Design the foot of an 18 kg reactor. One stands along the front and one along the rear of the core.

Datum: the foot's vertical back face, mid-length, at the mounting plate.
- Three M6 bolts clamp the back to the core, at 0 and ±70 mm, 20 mm up. They sit in 8 mm tubes, under washers of 18 mm diameter. At each bolt a tinned copper earth strap, 20 mm wide, is clamped between the back and the core, and needs bare metal on both feet.
- M8 screws hold the foot to the plate at ±86 mm, 18 mm out from the back. The core's depth is held within half a 0.5 mm sheet, so the two feet's positions vary by some tenths of a millimetre front to rear.
- The front foot also takes a clinched M5 earth standoff: hole 7.1 mm, at −35 mm, 14 mm out.
- Stay below 34 mm in height; live windings are above.
- Worst load: 180 N upward, when the cabinet is jerked.
- Dry to damp indoor air. 20,000 a year.

**An angle in one piece.** The foot joins a vertical face to a horizontal one, so it is a bent steel angle: DC01, 2.5 mm, from a progressive die, then painted. Bolt seats and earth contacts stay bare.

**Leg.** It is 30 mm high. The washers reach 29 mm, so they seat fully, and the top stays under the 34 mm limit. Bolt holes are 8.5 mm for the 8 mm tubes.

**Toe.** It is 30 mm wide with slots of 10 x 16 mm running front to rear, which take up the variation. The slots begin 10 mm from the back, clear of the bend's 5 mm outside radius.

**Strength.** 180 N at 18 mm is 3,240 Nmm. Counting only about 36 mm of width at each screw, the bend sees some 43 MPa, well within mild steel.

Both feet get the standoff's hole, so one die makes them all. The length is 208 mm, which leaves 13 mm of metal outside each slot.

The model, in CadQuery:

```python
"""Foot. The leg's back lies on y = 0 and the toe points to -y. Only the front foot gets an earth boss."""

import cadquery as cq

PITCH = 70
LIMB_X = (-PITCH, 0, PITCH)
LOW_BOLT = 20
BOLT_HOLE = 8.5
SHEET, BEND_R, CORNER_R = 2.5, 2.5, 4
FOOT_L, FOOT_W, FOOT_H, LEG_R = 208, 30, 30, 1.5
SLOT_PITCH, SLOT_OUT, SLOT_L, SLOT_W = 172, 18, 16, 10  # for M8 mounting screws
EARTH_X = -PITCH / 2
EARTH_OUT = 14
BOSS_D = 7.1

foot = (
    cq.Workplane("YZ")
    .polyline([(0, 0), (0, FOOT_H), (-SHEET, FOOT_H), (-SHEET, SHEET), (-FOOT_W, SHEET), (-FOOT_W, 0)])
    .close()
    .extrude(FOOT_L / 2, both=True)
    .edges(cq.selectors.NearestToPointSelector((0, 0, 0)))
    .fillet(BEND_R + SHEET)
    .edges(cq.selectors.NearestToPointSelector((0, -SHEET, SHEET)))
    .fillet(BEND_R)
)
foot = foot.edges("|Z").edges("<Y").fillet(CORNER_R)
foot = foot.edges("|Y").edges(">Z").fillet(LEG_R)

slots = (
    cq.Workplane("XY")
    .pushPoints([(-SLOT_PITCH / 2, -SLOT_OUT), (SLOT_PITCH / 2, -SLOT_OUT)])
    .slot2D(SLOT_L, SLOT_W, 90)
    .extrude(SHEET)
)
earth = cq.Workplane("XY").center(EARTH_X, -EARTH_OUT).circle(BOSS_D / 2).extrude(SHEET)
bolts = (
    cq.Workplane("XZ")
    .pushPoints([(x, LOW_BOLT) for x in LIMB_X])
    .circle(BOLT_HOLE / 2)
    .extrude(SHEET)
)

result = foot.cut(slots).cut(earth).cut(bolts)
```
